Two upright plates join the crimping head of an air-powered press to its cylinder, and this is the near one. Measured from the head bolt's axis, x to the rear and y up, it holds an 8.07 mm bolt shank at (0, 0), which reaches 1.66 mm into it, and an 8.07 mm pin at (53, −4.5). Two M6 bolts at (66, 5.5) and (66, 51.5) clamp it to ears on the cylinder cover, whose flat face stands at x = 74. M3 screws for a guard enter at (15.5, 23.5) and (55.5, 39). At worst the head bolt presses with 1.7 kN rearward and 0.65 kN upward, and the pin with 0.9 kN down. The guard leaves 3.19 mm for the thickness and a ceiling at y = 70; the floor is at y = −18. It works indoors, and 1,000 are needed yearly.

The load lies in the plane of the plate, so a flat C45 blank does the job. It is cut by laser, and its holes are then finished in a jig and the plate blackened.

The sheet is 3.04 mm thick, which fits the 3.19 mm under the guard. The head bolt's resultant is about 1.8 kN, and 1,820 / (8.07 × 1.66) gives 136 MPa where the shank bears, so no bush is needed.

The rear edge stands against the cylinder cover at x = 74. The rearward push can go straight into that face instead of through the M6 bolts. The bolt and pin holes are reamed to 8.1 mm and the M6 holes to 6.1 mm, to keep the head in line with the rod.

The plate is full height at the cover and slopes down toward the head, where only the bolt needs support. The two M3 holes are tapped in the plate itself.

The part in build123d (millimetres):

```python
"""Cheek, x to the rear and y up; the head bolt's axis, the brief's datum, lies at (-43, 31) here."""

from build123d import *

GUARD_M = 3
COVER_FRONT = 31
CHEEK_T = 3.04
HEAD_BOLT = Vector(-43, 31)
REAR_PIN = Vector(10, 26.5)
CHEEK_BOLTS = [Vector(23, z) for z in (36.5, 82.5)]
GUARD_SCREW = Vector(-27.5, 54.5)
GUARD_STUD = Vector(12.5, 70)
CHEEK_FRONT, CHEEK_BOTTOM, CHEEK_TOP = -55, 15.5, 99
CHEEK_OUTLINE = [(CHEEK_FRONT, CHEEK_BOTTOM, 7), (COVER_FRONT, CHEEK_BOTTOM, 1), (COVER_FRONT, CHEEK_TOP, 1), (3.5, CHEEK_TOP, 6), (CHEEK_FRONT, 55, 5)]
HEAD_HOLE, CHEEK_BOLT_HOLE = 8.1, 6.1  # reamed


def outline(corners, origin=Vector()):
    """A polygon through corners (x, y, radius), anticlockwise, seen from origin."""
    points = [Vector(x, y) - origin for x, y, _ in corners]
    with BuildSketch(mode=Mode.PRIVATE) as shape:
        Polygon(*points, align=None)
        for point, (_, _, radius) in zip(points, corners):
            if radius:
                fillet(shape.vertices().sort_by_distance(point)[0], radius)
    return shape.sketch


corners = CHEEK_OUTLINE

with BuildPart(mode=Mode.PRIVATE) as part:
    extrude(outline(corners), CHEEK_T)
    with Locations(HEAD_BOLT, REAR_PIN):
        Hole(HEAD_HOLE / 2)
    with Locations(*CHEEK_BOLTS):
        Hole(CHEEK_BOLT_HOLE / 2)
    with Locations(GUARD_SCREW, GUARD_STUD):
        Hole(GUARD_M / 2)

result = part.part
```
